- Leads eight motor cables through the middle of a robot's elbow joint. It stands still in one arm while the other turns round it at up to 227°/s.
- Datum: the web that carries it, measured along the joint's axis.
- The web has a 40 mm bore from 0 to 12 mm. On its back is a recess 50 mm across and 2 mm deep, from which the tube is fitted.
- A reducer with a 36 mm bore lies round it from 13 to 75 mm, and its input turns.
- A lip seal for a 35 mm shaft runs on it from 90 to 97 mm and keeps grease in.
- The housing round its free end stops at 112 mm.
- The cables are 5 to 6.5 mm thick and need a 27 mm circle. At the rubber block in the free end they fan out to 29.7 mm.
- A rubber block, 33.5 mm across and 12 mm thick, must be held in the free end and stand out a little.
- 400 needed yearly.

The tube is caught between the cables inside and the reducer outside. An outside of 34.94 mm suits the seal and leaves 0.5 mm all round in the reducer. A 31 mm bore passes the cables with 2 mm to spare all round, which falls to 0.6 mm where they fan out to the rubber block, and leaves a 2 mm wall.

It is turned from 42CrMo4, which gives the lip a firm track; at 227°/s the surface passes it at only 0.07 m/s.

The root is 40.08 mm across for a press fit in the web. A 48 mm collar, 4 mm thick, stops it in the recess. Past the root it steps down, so the seal's track isn't scraped while it is pressed in.

The free end reaches 114 mm, just past the housing. There the bore opens to 32 mm for 11 mm of depth, which squeezes the rubber block and lets it stand out 1 mm. The collar's mouth has a 2 mm chamfer, because the cables bend away there.

The model, in build123d:

```python
"""A3 cable tube."""

import math
from build123d import *

PRESS = 0.04
LEAD = 0.5
PITCH = {3: 0.5, 4: 0.7, 5: 0.8, 6: 1, 8: 1.25, 10: 1.5, 12: 1.75}
CLEARANCE = {3: 3.4, 4: 4.5, 5: 5.5, 6: 6.6, 8: 9, 10: 11, 12: 13.5}
TAP_DRILL = {3: 2.5, 4: 3.3, 5: 4.2, 6: 5, 8: 6.8, 10: 8.5, 12: 10.2}
COUNTERBORE = {3: 6.5, 4: 8, 5: 10, 6: 11, 8: 15, 10: 18, 12: 20}
RUBBER_SHEET = 12
SUNK_HEAD = 2.24  # ISO 10642: head over thread diameter
WAYS = {"+X": (1, 0, 0), "-X": (-1, 0, 0), "+Y": (0, 1, 0), "-Y": (0, -1, 0), "+Z": (0, 0, 1), "-Z": (0, 0, -1)}
SUBTRACT = Mode.SUBTRACT


def point(axis, level, a=0, b=0):
    """A point at a level along an axis; a and b are the two other coordinates in the order x, y, z."""
    return {"X": (level, a, b), "Y": (a, level, b), "Z": (a, b, level)}[axis[-1]]


def facing(way, at=(0, 0, 0), turn=0):
    """The place at a point whose z looks along way, turned about it."""
    return Plane(at, x_dir=(0, 1, 0) if way[-1] == "X" else (1, 0, 0), z_dir=WAYS[way]).location * Rot(0, 0, turn)


def broken(profile):
    """A turned profile (radius, level) or (radius, level, chamfer), with its chamfers worked in."""
    points = []
    for k, p in enumerate(profile):
        if len(p) > 2:
            for q in (profile[k - 1], profile[(k + 1) % len(profile)]):
                share = p[2] / math.dist(p[:2], q[:2])
                points.append((p[0] + (q[0] - p[0]) * share, p[1] + (q[1] - p[1]) * share))
        else:
            points.append(p)
    return points


def spun(profile, axis="Z", at=(0, 0), arc=360):
    """The solid of a profile (radius, level) about a line along an axis."""
    face = Face(Wire.make_polygon([point(axis, level, at[0] + r, at[1]) for r, level in broken(profile)]))
    return Solid.revolve(face, arc, Axis(point(axis, 0, *at), point(axis, 1)))


def revolved(profile, axis="Z", at=(0, 0), mode=Mode.ADD, arc=360):
    add(spun(profile, axis, at, arc), mode=mode)


def drilled_depth(h):
    return h.depth + 2.5 * PITCH[h.size]


def hole_profile(h):
    r = h.size / 2
    if h.kind == "tap":
        core = TAP_DRILL[h.size] / 2
        return [(r, 0), (r, -h.depth), (core, -h.depth), (core, -drilled_depth(h)), (0, -drilled_depth(h) - 0.36 * core)]
    if h.kind == "counterbore":
        wide, r = COUNTERBORE[h.size] / 2, CLEARANCE[h.size] / 2
        return [(wide, 0), (wide, -h.head), (r, -h.head), (r, -h.depth), (0, -h.depth)]
    if h.kind == "countersink":
        wide, r = SUNK_HEAD * r, CLEARANCE[h.size] / 2
        return [(wide, 0), (r, r - wide), (r, -h.depth), (0, -h.depth)]
    return [(r, 0), (r, -h.depth), (0, -h.depth)]


def drill(*sets):
    if sets:
        add([spun([(0, 0), *hole_profile(h)]).moved(facing(h.way, p)) for h in sets for p in h.points], mode=SUBTRACT)


def turned(profile, *sets):
    with BuildPart() as piece:
        revolved(profile)
        drill(*sets)
    return piece.part


A3_SEAL = (35, 52, 7)
A3_TUBE = (31, 114)
TUBE_SEAT = 40
TUBE_COLLAR = 4
TUBE_MOUTH = 32
TUBE_ROOT = [(24, -TUBE_COLLAR, LEAD), (24, 0), (TUBE_SEAT / 2 + PRESS, 0)]
MOUTH_FLOOR = A3_TUBE[1] + 1 - RUBBER_SHEET  # the rubber block stands 1 mm out of the tube
A3_CABLE_TUBE = [(A3_TUBE[0] / 2, -TUBE_COLLAR, 2), *TUBE_ROOT, (TUBE_SEAT / 2 + PRESS, 12, LEAD), (A3_SEAL[0] / 2 - 0.03, 12), (A3_SEAL[0] / 2 - 0.03, A3_TUBE[1], 0.7),
                 (TUBE_MOUTH / 2, A3_TUBE[1], LEAD), (TUBE_MOUTH / 2, MOUTH_FLOOR), (A3_TUBE[0] / 2, MOUTH_FLOOR)]

result = turned(A3_CABLE_TUBE)
```
